Design the front body shell of a reception robot, to the given styling surface. x is forward from the drive axle, z up from the floor.

It runs from z 202 to the head cover, whose seam climbs from x 70, z 950 to x 140, z 1004. A rear collar meets it at x 0 with a 5 mm tongue. Above z 380 its front is open for a display, with only a strip left down each side.

- Deck: top z 241, M4 threads at x 186, y ±30.
- Aluminium screen carrier: front face x 133. Round 4.5 mm holes at y ±134, z 345; upright slots 7 mm long at y ±75, z 590 and y ±50, z 880. Screws come from behind.
- The display's back is at x 153, from z 431 to 861.
- Side hatches, 96 x 49 mm, are centred at x 0, z 258.

Expect 20 degrees of warming, knocks and daily wiping. No visible screws. 4,000 a year.

A tall, curved, coloured skin without visible screws is a moulding: ABS, 3 mm thick, drawn forward.

The display's opening leaves two strips some 600 mm tall, joined only at the foot. Two tie bars join them: one 44 mm high behind the display, and one 20 mm high just above it. They are 3 mm thick and stand at x 147 to 150, clear of the carrier and the display's back.

Bosses on the ties stand against the carrier's front face, and their screws ride in its slots. Over the 535 mm from the fixed lower bosses to the top ones, ABS grows about 0.7 mm more than aluminium in 20 degrees, and a 7 mm slot gives a 4.2 mm screw that room.

Two lugs with open slots sit on the deck. Rebates at the collar and neck hide the neighbours' tongues. The sprue stands on the lower tie, where its drilled-out 10 mm hole is covered by the display.

The model, in CadQuery:

```python
"""Front shell."""

import math
import cadquery as cq

WALL = 3
GAP = 0.2  # between two shells
LAP_L = 5
LAP_REBATE = [(-1, 1.45), (LAP_L + 0.5, 1.6), (LAP_L + 0.5, 5), (-1, 5)]
COLLAR_LAP_Z = ((206, 229), (287, 329))
BODY = [(180, 0, 212, 214, -210, 2, 2, 2), (250, 0, 212, 217, -209, 2, 2, 2), (320, 0, 209, 215, -207, 2.05, 2, 2),
        (400, 16, 201, 208, -198, 2.35, 2, 2), (500, 41, 191, 200, -184, 2.8, 2.05, 2.1), (620, 60, 181, 195, -166, 3.1, 2.15, 2.3),
        (740, 73, 172, 195, -152, 3.2, 2.25, 2.5), (840, 77, 164, 199, -141, 3.4, 2.35, 2.7), (910, 73, 157, 205, -131, 3.8, 2.6, 2.8),
        (980, 62, 150, 213, -124, 4.3, 3.4, 3), (1060, 48, 143, 220, -117, 4.5, 3.6, 3.2), (1130, 38, 137, 226, -111, 4.5, 3.6, 3.3)]
CROWN = [(-150, 1080, 1124, 2.5), (-70, 1034, 1090, 2.5), (-10, 1014, 1089, 2.5), (36, 1017, 1102, 2.5), (90, 1020, 1099, 3.2), (200, 1020, 1088, 3.4)]
SEAM = [(-225, 294, 11, 1.1, 20), (-145, 300, 11, 1.1, 20), (-65, 317, 11, 1.15, 20), (-22, 330, 10, 1.2, 20), (2, 342, 9, 1.2, 20),
        (19, 361, 8, 1.1, 20), (31, 390, 8, 1.1, 22), (45, 447, 8, 1.1, 25), (66, 580, 8, 1.1, 28), (78, 670, 8, 1.1, 29),
        (86, 765, 8, 1.1, 28), (88, 850, 8, 1.1, 26), (85, 905, 8, 1.1, 25), (77, 950, 9, 1.2, 27), (62, 986, 12, 1.5, 31),
        (40, 1009, 16, 1.9, 36), (0, 1027, 17, 1.9, 38), (-55, 1040, 17, 1.6, 37), (-95, 1051, 16, 1.3, 35), (-135, 1068, 15, 1.1, 32)]
BEZEL_EDGE = [(250, 378), (212, 380), (190, 386), (172, 402), (162, 430), (158, 480), (157, 600), (156, 740), (157, 860), (159, 915),
              (157, 955), (148, 985), (130, 1014), (105, 1043), (74, 1074), (40, 1108), (15, 1133)]
NECK_SEAM = ((70, 950), (140, 1004))  # the head cover is a moulding of its own
HEAD_FLAT_Z, HEAD_STEP_X = 1071, 7
BODY_STEP = (-16, -72, 202, 229)
HATCH_L, HATCH_H, HATCH_R, HATCH_Z = 96, 49, 18, 258
UPPER_Z = 236
UPPER_T = 5
UPPER_TOP = UPPER_Z + UPPER_T
CARRIER_X, CARRIER_T = 130, 3
CARRIER_FACE = CARRIER_X + CARRIER_T
TIES, TIE_H, TIE_X = (590, 880), (44, 20), 147  # bars across the front shell's opening
SPRUE_HOLE = 10
LUG_W = 14
LUG_SEAT = 6
BOSS_D, PILOT, PILOT_DEPTH = 7.5, 3.5, 34  # for thread-forming screws 4.2
CLEAR = {3: 3.4, 4: 4.5, 5: 5.5, 6: 6.6}
SIDES = (1, -1)


def both(*points):
    """Points (x, y) and their twins on the right."""
    return [(x, side * y) for x, y in points for side in SIDES]


def pairs(*points):
    """Points (y, z) and their twins on the right."""
    return [(side * y, z) for y, z in points for side in SIDES]


SHELL_LUGS = both((186, 30))
LOW_BOSSES = pairs((134, 345))
TIE_BOSSES = pairs((75, TIES[0]), (50, TIES[1]))


def curve(rows):
    """A fair curve through the rows of a table: gives the other columns at any value of the first."""
    xs, last = [r[0] for r in rows], len(rows) - 1
    steps = [b - a for a, b in zip(xs, xs[1:])]
    columns = []
    for ys in list(zip(*rows))[1:]:
        lower, right, bend = ([0.0] * (last + 1) for _ in range(3))
        for k in range(1, last):
            pivot = 2 * (steps[k - 1] + steps[k]) - steps[k - 1] * lower[k - 1]
            turn = (ys[k + 1] - ys[k]) / steps[k] - (ys[k] - ys[k - 1]) / steps[k - 1]
            lower[k], right[k] = steps[k] / pivot, (6 * turn - steps[k - 1] * right[k - 1]) / pivot
        for k in range(last - 1, 0, -1):
            bend[k] = right[k] - lower[k] * bend[k + 1]
        columns.append((ys, bend))

    def at(x):
        k = min(max(sum(start <= x for start in xs) - 1, 0), last - 1)
        t = (x - xs[k]) / steps[k]
        a, b = (((1 - t) ** 3 - 1 + t) * steps[k] ** 2 / 6, (t ** 3 - t) * steps[k] ** 2 / 6)
        return [(1 - t) * ys[k] + t * ys[k + 1] + a * m[k] + b * m[k + 1] for ys, m in columns]
    return at


def by_length(rows):
    """A curve through rows that begin with x and z, by the length along it, and that length."""
    run = [0]
    for a, b in zip(rows, rows[1:]):
        run.append(run[-1] + math.dist(a[:2], b[:2]))
    return curve([(s, *r) for s, r in zip(run, rows)]), run[-1]


def blend(a, b, reach):
    """The greater of a and b, with the corner between them rounded."""
    return max(a, b) + (max(reach - abs(a - b), 0) / reach) ** 3 * reach / 6


body_at, crown_at = curve(BODY), curve(CROWN)
(seam_at, SEAM_LENGTH), (bezel_at, BEZEL_LENGTH) = by_length(SEAM), by_length(BEZEL_EDGE)


def girth(x, y, z):
    """1 on the body's level section at z, less inside it."""
    mid, half, front, rear, across, fore, aft = body_at(z)
    return abs(y / half) ** across + (((x - mid) / (front - mid)) ** fore if x > mid else ((mid - x) / (mid - rear)) ** aft)


def beyond_body(x, y, z):
    """About how far a point lies outside the body's side."""
    power = 1 / body_at(z)[4]
    here = girth(x, y, z) ** power
    return (here - 1) / max(math.hypot(girth(x + 1, y, z) ** power - here, girth(x, abs(y) + 1, z) ** power - here), 0.003)


def beyond_head(x, y, z):
    """The body closed by its crown, with the flat for the sensor disc scooped out of it."""
    shoulder, top, fullness = crown_at(x)
    crown = (girth(x, y, z) + (max(z - shoulder, 0) / (top - shoulder)) ** fullness - 1) * 40
    step = x - HEAD_STEP_X + 14 * (y / 100) ** 4
    return blend(crown, z - HEAD_FLAT_Z - 1.1 * blend(step, 0, 16), 10)


def meet(beyond, inside, outside):
    """Where the line between two points passes through a skin."""
    for _ in range(20):
        middle = [(p + q) / 2 for p, q in zip(inside, outside)]
        inside, outside = (middle, outside) if beyond(*middle) < 0 else (inside, middle)
    return cq.Vector(*middle)


def fan(beyond, hub, toward, angles):
    """A section through a skin, from the right side over the direction `toward` (x, z) to the left."""
    ways = [(toward[0] * math.cos(a), math.sin(a), toward[1] * math.cos(a)) for a in map(math.radians, angles)]
    return [meet(beyond, hub, [h + 340 * w for h, w in zip(hub, way)]) for way in ways]


def span(reach, count):
    return [reach * (2 * k / (count - 1) - 1) for k in range(count)]


def seam_point(s, back=0.0):
    """The point of the seam at s, moved square to it toward the robot's open back."""
    (x, z, *_), (x2, z2, *_) = seam_at(s), seam_at(s + 0.1)
    length = math.hypot(x2 - x, z2 - z)
    return x - back * (z2 - z) / length, z + back * (x2 - x) / length


# The sections of the skin, as rows of points
ROWS = [fan(beyond_head, (body_at(z)[0] - 25, 0, z), (1, 0), span(88, 37)) for z in range(185, 1026, 30)]


def surface(rows):
    wires = [cq.Wire.assembleEdges([cq.Edge.makeSpline(row, parameters=list(range(len(row))))]) for row in rows]
    return cq.Solid.makeLoft(wires).Faces()[0]


def sunk(depth):
    """The skin's surface, so far under its outside."""
    out = []
    for i, row in enumerate(ROWS):
        out.append([])
        for j, point in enumerate(row):
            along = ROWS[min(i + 1, len(ROWS) - 1)][j] - ROWS[max(i - 1, 0)][j]
            across = row[min(j + 1, len(row) - 1)] - row[max(j - 1, 0)]
            out[-1].append(point - across.cross(along).normalized() * depth)
    return surface(out)


def shell(outer=0, inner=WALL):
    """The wall between two depths under the skin: the thin slice of a block that both surfaces cross."""
    block = (
        cq.Workplane("XZ", origin=(0, 300, 0))
        .polyline([(0, 200), (300, 200), (300, 1010), (65, 1010), (65, 700), (0, 345)])
        .close()
        .extrude(600)
    )
    return min(block.val().split(sunk(outer), sunk(inner)).Solids(), key=lambda s: s.Volume())


def inside(shape, skin):
    """What is left of a boss or rib when its end is cut off at the skin."""
    return max(shape.split(skin).Solids(), key=lambda s: s.Volume())


def outline(points, *corners):
    """A side view drawn right across the robot: a fair curve through points, closed by straight lines over the corners."""
    view = cq.Workplane("XZ", origin=(0, 320, 0))
    for k in range(0, len(points) - 1, 7):
        view = view.spline(points[k:k + 8])
    return view.polyline([points[-1], *corners]).close().extrude(640)


def behind_seam(back=0.0):
    points = [seam_point(SEAM_LENGTH * k / 98, back) for k in range(99)]
    return outline(points, (-300, points[-1][1] + 20), (-300, points[0][1] - 4))


def before_bezel(ahead=0.0):
    points = []
    for k in range(57):
        (x, z), (x2, z2) = bezel_at(BEZEL_LENGTH * k / 56), bezel_at(BEZEL_LENGTH * k / 56 + 0.1)
        points.append((x + ahead * (z2 - z) * 10, z - ahead * (x2 - x) * 10))
    return outline(points, (points[-1][0], 1200), (300, 1200), (300, points[0][1]))


def hatch_outline(grow=0.0):
    return (
        cq.Workplane("XZ", origin=(0, 320, HATCH_Z))
        .rect(HATCH_L + 2 * grow, HATCH_H + 2 * grow)
        .extrude(640)
        .edges("|Y")
        .fillet(HATCH_R + grow)
    )


def peg(at, diameter, length, draft=1):
    """A round post along x that grows thicker along its way."""
    end = diameter / 2 + length * math.tan(math.radians(draft))
    return cq.Solid.makeCone(diameter / 2, end, length, cq.Vector(*at), cq.Vector(1, 0, 0))


def pilot(at, depth, diameter=PILOT):
    """The cored hole for a thread-forming screw."""
    return peg(at, diameter, min(depth, PILOT_DEPTH), -0.55)


def screw_boss(at, length):
    """A boss from its end face to the skin so far away."""
    return peg(at, BOSS_D, length + 12).cut(pilot(at, length - 4.5))


def skin_x(y, z):
    return meet(beyond_head, (60, y, z), (260, y, z)).x


def fork_lug(x, y, z, length):
    """A drafted tab along x with two ribs and an open slot for an M4 screw; it grows from the wall in front."""
    def section(along, y, z, width, height):
        return cq.Workplane("YZ", origin=(x + along, y, z)).rect(width, height).val()

    lug = cq.Workplane(obj=cq.Solid.makeLoft([
        section(along, y, z + WALL / 2, LUG_W + 0.04 * along, WALL + 0.02 * (along - 4)) for along in (-7, length)
    ]))
    for side in SIDES:
        ends = []
        for along in (LUG_SEAT, length):
            height = 1.2 + 0.4 * (along - LUG_SEAT)
            ends.append(section(along, y + side * 5.5, z + WALL / 2 + height / 2, 1.2 + 0.02 * along, height))
        lug = lug.union(cq.Workplane(obj=cq.Solid.makeLoft(ends)))
    r = CLEAR[4] / 2
    slot = (
        cq.Workplane("XY", origin=(x, y, z - 1))
        .moveTo(0, -r)
        .threePointArc((r, 0), (0, r))
        .lineTo(-8, r + 0.03 * 8)
        .lineTo(-8, -r - 0.03 * 8)
        .close()
        .extrude(WALL + 2)
    )
    return lug.cut(slot).val()


def lap(section, way, edge):
    """A tongue or a rebate that points that way. edge: points of the seam, each with its way inward."""
    return cq.Solid.makeLoft([
        cq.Wire.makePolygon([at + cq.Vector(*way) * past + inward * depth for past, depth in section], close=True)
        for at, inward in edge
    ])


def flank(side, points):
    """An edge on the body's side, through points (x, z)."""
    return [(meet(beyond_body, (x, side * 20, z), (x, side * 250, z)), cq.Vector(0, -side, 0)) for x, z in points]


def evenly(start, end, count):
    return [start + (end - start) * k / (count - 1) for k in range(count)]


def collar_laps(section, more=0):
    return [lap(section, (1, 0, 0), flank(side, [(0, z) for z in evenly(low - more, high + more, 4)])) for low, high in COLLAR_LAP_Z for side in SIDES]


def neck_laps(section, start, end):
    (x0, z0), (x1, z1) = NECK_SEAM
    return [lap(section, (0, 0, -1), flank(side, [(x, z0 + (z1 - z0) * (x - x0) / (x1 - x0)) for x in evenly(start, end, 6)])) for side in SIDES]


def front_view():
    (x0, z0), (x1, z1) = NECK_SEAM
    low = BODY_STEP[2]
    return (
        cq.Workplane("XZ", origin=(0, 300, 0))
        .polyline([(GAP / 2, low), (300, low), (300, z1), (x1, z1), (x0, z0), (GAP / 2, z0)])
        .close()
        .extrude(600)
        .cut(behind_seam(-GAP / 2))
        .cut(before_bezel(-GAP))
        .cut(hatch_outline(0.3))
    )


def ties():
    """Bars that join the front shell's two legs behind the display."""
    half = [(TIE_X, 133), (TIE_X + 6, 136), (TIE_X + 6, 170), (TIE_X + 16, 170), (TIE_X + 16, 134), (TIE_X + WALL, 130)]  # the ends step forward to the legs' edge
    plan = half + [(x, -y) for x, y in half[::-1]]
    return [
        cq.Solid.makeLoft([
            cq.Wire.makePolygon([cq.Vector(x, y, z + way * (height / 2 + 0.015 * (x - TIE_X))) for x, y in plan], close=True)
            for way in SIDES
        ], True)
        for z, height in zip(TIES, TIE_H)
    ]


mid_skin = sunk(WALL / 2)
part = cq.Workplane(obj=shell())
for tie in ties():
    part = part.union(cq.Workplane(obj=inside(tie, mid_skin)))
part = part.intersect(front_view())
for rebate in [*collar_laps(LAP_REBATE, 0.5), *neck_laps(LAP_REBATE, 70, 128)]:
    part = part.cut(cq.Workplane(obj=rebate))

lugs = [fork_lug(x, y, UPPER_TOP, 35) for x, y in SHELL_LUGS]
bosses = [screw_boss((CARRIER_FACE, y, z), skin_x(y, z) - CARRIER_FACE) for y, z in LOW_BOSSES]
for post in [*lugs, *bosses]:
    part = part.union(cq.Workplane(obj=inside(post, mid_skin)))

for y, z in TIE_BOSSES:
    at = (CARRIER_FACE, y, z)
    boss = peg(at, BOSS_D, TIE_X + 1 - at[0]).cut(pilot(at, TIE_X - at[0]))
    part = part.union(cq.Workplane(obj=boss))

# the sprue is drilled out here
part = part.cut(cq.Workplane("YZ", origin=(TIE_X - 1, 0, TIES[0])).circle(SPRUE_HOLE / 2).extrude(6))

result = part
```
